Five times a year we need the outer frame plate of a leg-worn ankle drive, which holds the motor and shaft bearings. From the ankle axis (Y up, Z outward from the inner plate, mm) it meets 8 mm pillars with M4 screws at (±26, 54), (-27, 105), (0, -25), ending at Z 29.5; bearings 28 × 7 at (0, 0) from Z 28, 24 × 6 at (0, 54) from Z 29, 13 × 4 at (-11.1, 79.6) from Z 32; a 43 mm motor at (11, 89), face Z 31, pilot 16, three M3 on a 22 mm circle from 23°; 7 mm posts with M3 screws at (-2, 103), (22, 103), (22, 79), ending at Z 35; casing M3 screws at (±29, 62), (29, 107), (-14, 107), (0, -43) and sensor M2 screws at (19, ±6), both seated at Z 36. The plate lies inside the casing, whose inner wall has a 34 mm radius round (0, 54), straight sides at X ±34 up to Y 112, and a 48 mm radius round the ankle axis. A gear turns from Z 37 over two of the motor screws, and loads reach 1,430 N at a bearing and 900 N at the lowest pillar.

The neighbours fix a plate between Z 28 and Z 36, so it is 8 mm thick. I mill it from 7075, which holds small threads well and keeps weight off the leg. Two holdings do it: the outline, motor step and two large seats from the leg side, then the small bearing seat, post seats and threads from outside.

The motor lies in a step that leaves 5 mm of plate. Its screws are countersunk from outside, because the gear passes only 1 mm above two of them.

The two large bearing seats are 0.03 mm over size and 0.15 mm deeper than the rings need. Each ring finds its place on its shaft and is then bonded, so the two plates can't force the bearings against each other. The small ring is pressed in. Pillars and posts sit in shallow counterbores that locate them, so the screws only clamp. Inner corners of the outline have a 3.5 mm radius for the cutter.

The model, in build123d:

```python
"""Gear plate."""

import math
from build123d import *

CLEARANCE = {2: 2.4, 2.5: 2.9, 3: 3.4, 4: 4.5, 5: 5.5}
PITCH = {2: 0.4, 2.5: 0.45, 3: 0.5, 4: 0.7, 5: 0.8, 6: 1}
SINK = 2.24  # ISO 10642 head, in diameters
LEAD_IN = 0.4
DISC_R, COVER_R, DRIVE_TOP, COVER_CORNER = 50, 36, 114, 4
WALL, SHELL_PLAY, TOOL_ROOM = 2, 0.3, 3.5
GEAR_PLATE_Z, MOTOR_Z, GEAR_PLATE_TOP = 28, 31, 36
POSTS, POST_D, POST_SEAT = [(-2, 103), (22, 103), (22, 79)], 7, 1
STOP_R = 25
PILLARS, PILLAR_D, PILLAR_SEAT = [(-26, 54), (26, 54), (-27, 105), (0, -STOP_R)], 8, 1.5
SEAT_PLAY, BEARING_PRESS, END_PLAY = 0.03, 0.015, 0.15
SHELL_SCREWS = [(-29, 62), (29, 62), (29, 107), (-14, 107), (0, -43)]
FIRST, SECOND, LAST = (0.5, 16, 80, 0.3), (0.6, 15, 78, 0.3), (1, 20, 88, 0)
MOTOR_AT = (11, 89)
MOTOR_ROOM = 22.5
MOTOR_PILOT = 16
MOTOR_BOLT_R = 11
ANKLE_BEARING = (15, 28, 7)
NECK_BEARING = (12, 24, 6)
MIDDLE_BEARING = (5, 13, 4)
ANKLE_RELIEF = 24
NECK_RELIEF = 21
MIDDLE_RELIEF = 10
NECK_Z = 29  # the output pinion's outer bearing, as near the second wheel as the gear plate allows
ENCODER_TAP = (3.9, 4.6)
ANGLE_SENSOR, ANGLE_SENSOR_X, ANGLE_SCREWS = (12, 20, 2), 16, [(19, -6), (19, 6)]  # it reads the ring magnet from the side


def polar(r, angle, at=(0, 0)):
    return at[0] + r * math.cos(math.radians(angle)), at[1] + r * math.sin(math.radians(angle))


def bearing_of(a, b):
    return math.degrees(math.atan2(b[1] - a[1], b[0] - a[0]))


def centres(stage):
    return stage[0] * (stage[1] + stage[2]) / 2


PINION_AT = (0, centres(LAST))
SPAN = math.dist(PINION_AT, MOTOR_AT)
MIDDLE_AT = polar(centres(SECOND), bearing_of(PINION_AT, MOTOR_AT) + math.degrees(math.acos((SPAN**2 + centres(SECOND) ** 2 - centres(FIRST) ** 2) / (2 * SPAN * centres(SECOND)))), PINION_AT)
MOTOR_BOLTS = [polar(MOTOR_BOLT_R, bearing_of(MOTOR_AT, MIDDLE_AT) + a) for a in (60, 180, 300)]
MOTOR_SCREWS = [(MOTOR_AT[0] + x, MOTOR_AT[1] + y) for x, y in MOTOR_BOLTS]


def raised(sketch, z0, z1, mode=Mode.ADD):
    extrude(sketch.moved(Pos(0, 0, z0)), z1 - z0, dir=(0, 0, 1), mode=mode)


def pad(w, h, r=0, at=(0, 0)):
    with BuildSketch() as s:
        with Locations(at):
            RectangleRounded(w, h, r) if r else Rectangle(w, h)
    return s.sketch


def section(points):
    """A half section (radius, z), for revolving about Z."""
    with BuildSketch(Plane.XZ) as s:
        Polygon(*points, align=None)
    return s.sketch


def turned(points):
    with BuildPart() as p:
        revolve(section(points), Axis.Z)
    return p.part


def cut_at(places, tool):
    with Locations(*places):
        add(tool, mode=Mode.SUBTRACT)


def bored(places, d, z0, z1, lead=0):
    """Round holes from z0 down or up to z1, with a lead-in at z0."""
    way = math.copysign(lead, z1 - z0)
    mouth = [(d / 2 + lead, z0), (d / 2, z0 + way)] if lead else [(d / 2, z0)]
    cut_at(places, turned([(0, z0), *mouth, (d / 2, z1), (0, z1)]))


def seat_size(bearing, bonded=False):
    """N7 for an outer ring that is pressed; F7 for one that finds its place on the shaft and is bonded there."""
    return round(bearing[1] + (SEAT_PLAY if bonded else -BEARING_PRESS), 3)


def sunk(places, d, z0, z1):
    """Clearance holes with a countersink at z0 for ISO 10642 heads."""
    bored(places, CLEARANCE[d], z0, z1, (SINK * d - CLEARANCE[d]) / 2)


def tapped(places, d, z0, thread, drill):
    """Blind threads from z0; negative depths go down."""
    core, way = (d - PITCH[d]) / 2, math.copysign(1, thread)
    cut_at(places, turned([(0, z0), (d / 2, z0), (d / 2, z0 + thread), (core, z0 + thread), (core, z0 + drill), (0, z0 + drill + way * 0.6 * core)]))


def blend(sketch, convex=0, concave=0):
    """The outline with its sharp outer and inner corners rounded."""
    face = sketch.face()
    for radius, inner in ((concave, True), (convex, False)):
        picked = []
        for v in face.outer_wire().vertices() if radius else []:
            ways = [e.tangent_at(0) if (e @ 0 - v.center()).length < 1e-4 else -e.tangent_at(1) for e in face.outer_wire().edges() if min((e @ t - v.center()).length for t in (0, 1)) < 1e-4]
            if len(ways) == 2 and ways[0].dot(ways[1]) > -0.99 and face.is_inside(v.center() + (ways[0] + ways[1]).normalized() * 0.2) != inner:
                picked.append(v)
        if picked:
            face = face.fillet_2d(radius, picked)
    return Sketch([face])


def hull(circles):
    """The outline stretched round circles (x, y, radius), listed counter-clockwise."""
    pairs = list(zip(circles, circles[1:] + circles[:1]))
    normals = [bearing_of(a, b) - math.degrees(math.acos((a[2] - b[2]) / math.dist(a[:2], b[:2]))) for a, b in pairs]
    with BuildSketch() as s:
        with BuildLine():
            for (a, b), before, after in zip(pairs, normals[-1:] + normals, normals):
                CenterArc(a[:2], a[2], before, (after - before) % 360)
                Line(polar(a[2], after, a), polar(b[2], after, b))
        make_face()
    return s.sketch


def cover_outline(inset=0):
    """Round about the output pinion, square at the top."""
    r, top = COVER_R - inset, DRIVE_TOP - inset
    corner = max(COVER_CORNER - inset, 1.5)
    return hull([(*PINION_AT, r), (r - corner, top - corner, corner), (corner - r, top - corner, corner)])


def frame_outline(*more):
    """What the two plates share inside the shell: the upper field, the ankle boss and a tongue down to the wall."""
    with BuildSketch() as s:
        add(cover_outline(WALL + SHELL_PLAY))
        add(hull([(0, WALL + SHELL_PLAY - DISC_R + PILLAR_D, PILLAR_D), (0, 0, ANKLE_BEARING[1] / 2 + 5)]))
        add(pad(ANKLE_BEARING[1] + 4, PINION_AT[1], at=(0, PINION_AT[1] / 2)))
        for field in more:
            add(field)
    return blend(s.sketch, concave=TOOL_ROOM)


def motor_room():
    """The step that the motor lies in, open to the top and the rear."""
    return pad(4 * MOTOR_ROOM, 4 * MOTOR_ROOM, MOTOR_ROOM, (MOTOR_AT[0] + MOTOR_ROOM, MOTOR_AT[1] + MOTOR_ROOM))


def gear_plate_outline():
    """Wider at the rear of the ankle boss, under the angle sensor."""
    reach = ANGLE_SENSOR_X + ANGLE_SENSOR[0] / 2
    return frame_outline(pad(reach, PINION_AT[1] + ANGLE_SENSOR[1] / 2, 2, (reach / 2, (PINION_AT[1] - ANGLE_SENSOR[1] / 2) / 2)))


low, top = GEAR_PLATE_Z, GEAR_PLATE_TOP
with BuildPart() as p:
    raised(gear_plate_outline(), low, top)
    raised(motor_room(), low, MOTOR_Z, Mode.SUBTRACT)
    for at, bearing, z, relief in (((0, 0), ANKLE_BEARING, low, ANKLE_RELIEF), (PINION_AT, NECK_BEARING, NECK_Z, NECK_RELIEF)):
        bored([at], seat_size(bearing, True), low, z + bearing[2] + END_PLAY, LEAD_IN)  # seats of a 6902 and a 6901
        bored([at], relief, low, top)
    bored([MIDDLE_AT], seat_size(MIDDLE_BEARING), top, top - MIDDLE_BEARING[2], LEAD_IN)  # seat of a 695
    bored([MIDDLE_AT], MIDDLE_RELIEF, top, low)
    bored([MOTOR_AT], MOTOR_PILOT, MOTOR_Z, top, LEAD_IN)
    sunk(MOTOR_SCREWS, 3, top, low)
    bored(PILLARS, PILLAR_D, low, low + PILLAR_SEAT, LEAD_IN)
    bored(PILLARS, CLEARANCE[4], low, top)
    bored(POSTS, POST_D, top, top - POST_SEAT, LEAD_IN)
    bored(POSTS + SHELL_SCREWS, 3, top, low)  # M3
    tapped(ANGLE_SCREWS, 2, top, *(-depth for depth in ENCODER_TAP))

result = p.part
```
